Please design the small gear that turns the lower crankshaft of a walking toy's clockwork. Axial sizes run from the shaft's shoulder toward the frame plate.

The shaft's seat is 2 mm round with a flat 0.8 mm from the axis, and it is 3 mm long. The shoulder is 2.3 mm across. The plate stands at 3.1 mm. The driving wheel has 60 teeth, module 0.35, 20° pressure angle and a profile shift of -0.4. It lies between 0.3 and 1.7 mm, with its axis 10.39 mm behind and 6.49 mm above ours.

The shaft must turn six times as fast as the wheel. When its flat faces up, the wheel has a tooth pointing straight back, and the gears must mesh in exactly that position.

Worst torque is 4.7 N mm, speed 120 rpm, greased, indoors. 50,000 a year.

Six to one from 60 teeth means 10 teeth. So few would be undercut, so the profile is shifted by +0.4. That matches the wheel's -0.4 and keeps the centre distance at 0.35 × 70 / 2 = 12.25 mm. The tips are cut back slightly to keep a land.

The teeth are 2 mm wide and overlap the wheel by 0.3 mm on each side. Tooth force is 4.7 / 1.75 = 2.7 N, which moulded PA6 carries.

The bore repeats the shaft's flat and is 0.04 mm under size, so it presses on and can't slip round. One tooth is centred 8° forward of the flat's normal, which gives the required mesh with the flat up. Between bore and tooth root 0.49 mm of wall remains.

A plain disc, 4.8 mm across and 0.9 mm thick, adjoins the teeth on the plate's side. The whole is 2.9 mm long and leaves 0.2 mm to the plate.

The part in OpenSCAD (millimetres):

```openscad
// Pinion. Z = 0 is where disc and teeth meet, 2 mm from the shaft's shoulder; Z points toward the shoulder, X to the rear and Y up.

$fn = 96;
eps = 0.01;

ARBOR = [4.8, 30.5];
MODULE = 0.35;
WHEEL_TEETH = 60;
PINION_TEETH = 10;
SHIFT = 0.4;
BACKLASH = 0.05;
CRANK_SPREAD = 32;  // the crankshafts lie so far above and below the way forward from the arbor
CRANK_REACH = MODULE * (WHEEL_TEETH + PINION_TEETH) / 2;
CRANK_Y = ARBOR[0] - CRANK_REACH * cos(CRANK_SPREAD);
CRANK_GAP = 2 * CRANK_REACH * sin(CRANK_SPREAD);
LOWER = [CRANK_Y, ARBOR[1] - CRANK_GAP / 2];
GRIP = 0.04;
GEAR_SEAT_D = 2;
GEAR_FLAT = 0.8;
PINION_W = 2;
SECOND_W = 0.9;
PINION_DISC_D = 4.8;

function polar(r, angle) = [r * cos(angle), r * sin(angle)];

// Points on the arc from a through b to c.
function arc(a, b, c, steps = 12) =
    let (
        u = b - a,
        v = c - a,
        d = 2 * (u[0] * v[1] - u[1] * v[0]),
        centre = a + [v[1] * (u * u) - u[1] * (v * v), u[0] * (v * v) - v[0] * (u * u)] / d,
        p = a - centre,
        q = c - centre,
        start = atan2(p[1], p[0]),
        sweep = atan2(p[0] * q[1] - p[1] * q[0], p * q)
    )
    [for (i = [0:steps]) centre + polar(norm(p), start + sweep * i / steps)];

// A round with a flat toward +Y, or the bore that is pressed on it.
module flatted(diameter, flat, grip = 0) {
    difference() {
        circle(d = diameter - grip);
        translate([-diameter / 2, flat - grip / 2]) square(diameter);
    }
}

// Involute teeth of 20 degrees, the first on +X. A pinion's tips are cut back to keep a land.
module gear_outline(pitch, teeth, shift) {
    pitch_r = pitch * teeth / 2;
    pressure = 20;
    base_r = pitch_r * cos(pressure);
    root_r = pitch_r + pitch * (shift - 1.2);
    tip_r = pitch_r + pitch * (shift + (shift > 0 ? 0.9 : 1));
    half = ((pitch * (PI / 2 + 2 * shift * tan(pressure)) - BACKLASH) / (2 * pitch_r) + tan(pressure)) * 180 / PI - pressure;
    flank = [
        for (r = [base_r, (base_r + tip_r) / 2, tip_r])
            let (a = acos(base_r / r)) polar(r, half - tan(a) * 180 / PI + a)
    ];
    foot = flank[0] * (root_r - pitch) / base_r;
    side = concat([foot], arc(flank[0], flank[1], flank[2]));
    tooth = concat(side, [for (i = [len(side) - 1:-1:0]) [side[i][0], -side[i][1]]]);

    for (i = [0:teeth - 1])
        rotate(i * 360 / teeth) polygon(tooth);
    circle(root_r);
}

// The turn of a pinion whose teeth fall between those of its wheel.
function meshed(wheel, wheel_turn, wheel_teeth, pinion) =
    let (line = atan2(pinion[1] - wheel[1], pinion[0] - wheel[0]))
    line + 180 + (0.5 + (line - wheel_turn) * wheel_teeth / 360) * 360 / PINION_TEETH;

LOWER_TURN = meshed(ARBOR, 0, WHEEL_TEETH, LOWER);

difference() {
    union() {
        translate([0, 0, -eps])
            linear_extrude(PINION_W + eps)
                rotate(LOWER_TURN) gear_outline(MODULE, PINION_TEETH, SHIFT);
        translate([0, 0, -SECOND_W]) cylinder(d = PINION_DISC_D, h = SECOND_W);
    }
    translate([0, 0, -SECOND_W - eps])
        linear_extrude(SECOND_W + PINION_W + 2 * eps)
            flatted(GEAR_SEAT_D, GEAR_FLAT, grip = GRIP);
}
```
